The rear wall of a gas cylinder cabinet stands between side panels 898 mm apart inside, with 2 mm inside corners, whose rear flanges overlap it and leave 830 mm clear between them; it reaches the roof's underside, 1799 mm above the floor. Either side of the centreline it joins the sides at 432 mm (every 325 mm from 130 up), floor tray and partition at 130 and 390 mm (50 and 1655 up), and two cylinder rails at 335 mm (every 360 mm from 142 up), each pulled forward with 300 N until its ends catch in floor and partition after 0.8 mm. M5 roof and wall-bracket screws come down 16 mm ahead of its outer face at 285 and 315 mm, and the electrical bay above 1626 mm, with its 25 W supply, needs cooling air from the dry room; 400 a year.

The rails decide how strong this wall has to be. Their ends catch in floor and partition after 0.8 mm, so the sheet only keeps them in place and need not carry 300 N each across its full height. That allows 1 mm DC01, laser cut, folded and powder coated.

The panel is 894 mm wide. This leaves 2 mm at each side and keeps its edges out of the side panels' corner bends. The joints in its face are 4.3 mm holes for 4 mm blind rivets, five of them along each rail.

At the top a flange 28 mm deep spans the 830 mm between the side panels' rear flanges. It supports the roof and takes four M5 clinch nuts for the roof and bracket screws.

The electrical bay breathes through 36 slots of 20 × 4 mm, about 2760 mm² in all. They lie in rows at 1700 and 1775 mm, so cool air can enter low and warm air leave above. Both rows are above the partition, so they open no path into the cylinder space.

The model, in CadQuery:

```python
"""Back. Origin: the middle of the outer face's lower edge."""

import cadquery as cq

WIDTH, BODY_DEPTH, HEIGHT, FRONT = 900, 450, 1800, 40
HALF, REAR = WIDTH / 2, FRONT + BODY_DEPTH
THIN = 1
PLINTH = 85
BACK_PLAY = 1
BACK_Y = REAR - 2 * THIN - BACK_PLAY  # the back's inner face
TOP = HEIGHT - THIN
FLANGE = 35
TOP_FLANGE = 28
RIVET_HOLE = 4.3
CLINCH_HOLE = 6.4
SIDES = (-1, 1)
DOOR_Z = PLINTH + 2.5
WINDOW_X = 225
VENT_SLOT = (20, 4)
VENT_PITCH = 30
VENT_COUNT = 9
REBATE = 12.5  # the doors lap floor and partition by this
FLOOR_Z = DOOR_Z + REBATE
FIX_X = HALF - 18
SIDE_RIVETS = [(s * FIX_X, z) for s in SIDES for z in range(130, HEIGHT, 325)]
TRAY_RIVETS_X, TRAY_RIVET_Z = (-390, -130, 130, 390), (50, 1655)
RAIL_X = 335
RAIL_Z = FLOOR_Z + 2
RAIL_L = 1520
RAIL_RIVETS = range(40, RAIL_L, 360)
WALL_X = 300
WALL_PITCH = 30
ROOF_REAR = [(s * WALL_X + t * WALL_PITCH / 2, BACK_Y - 15) for s in SIDES for t in SIDES]
BAY_VENT_Z = (1700, 1775)  # slots in the back air the electrical bay

BACK_RIVETS = [(s * RAIL_X, RAIL_Z + z) for s in SIDES for z in RAIL_RIVETS] + [(x, TRAY_RIVET_Z[1]) for x in TRAY_RIVETS_X]
FLOOR_RIVETS = [(x, TRAY_RIVET_Z[0]) for x in TRAY_RIVETS_X]
VENTS = [
    (s * WINDOW_X + (i - (VENT_COUNT - 1) / 2) * VENT_PITCH, z)
    for s in SIDES
    for z in BAY_VENT_Z
    for i in range(VENT_COUNT)
]

sheet = cq.Workplane("XZ").rect(WIDTH - 6 * THIN, TOP - 3 * THIN, centered=(True, False)).extrude(THIN)

# Section of the folded sheet, with the flange along the top
fold = (
    cq.Workplane("YZ")
    .moveTo(0, 0)
    .lineTo(0, TOP - 2 * THIN)
    .tangentArcPoint((-2 * THIN, TOP), relative=False)
    .lineTo(-TOP_FLANGE, TOP)
    .lineTo(-TOP_FLANGE, TOP - THIN)
    .lineTo(-2 * THIN, TOP - THIN)
    .tangentArcPoint((-THIN, TOP - 2 * THIN), relative=False)
    .lineTo(-THIN, 0)
    .close()
    .extrude(HALF - FLANGE, both=True)
)

rivet_holes = (
    cq.Workplane("XZ")
    .pushPoints(SIDE_RIVETS + BACK_RIVETS + FLOOR_RIVETS)
    .circle(RIVET_HOLE / 2)
    .extrude(THIN)
)
clinch_holes = (
    cq.Workplane("XY", origin=(0, -BACK_Y - THIN, TOP))
    .pushPoints(ROOF_REAR)
    .circle(CLINCH_HOLE / 2)
    .extrude(-THIN)
)
vents = cq.Workplane("XZ").pushPoints(VENTS).slot2D(*VENT_SLOT).extrude(THIN)

result = sheet.union(fold).cut(rivet_holes).cut(clinch_holes).cut(vents)
```
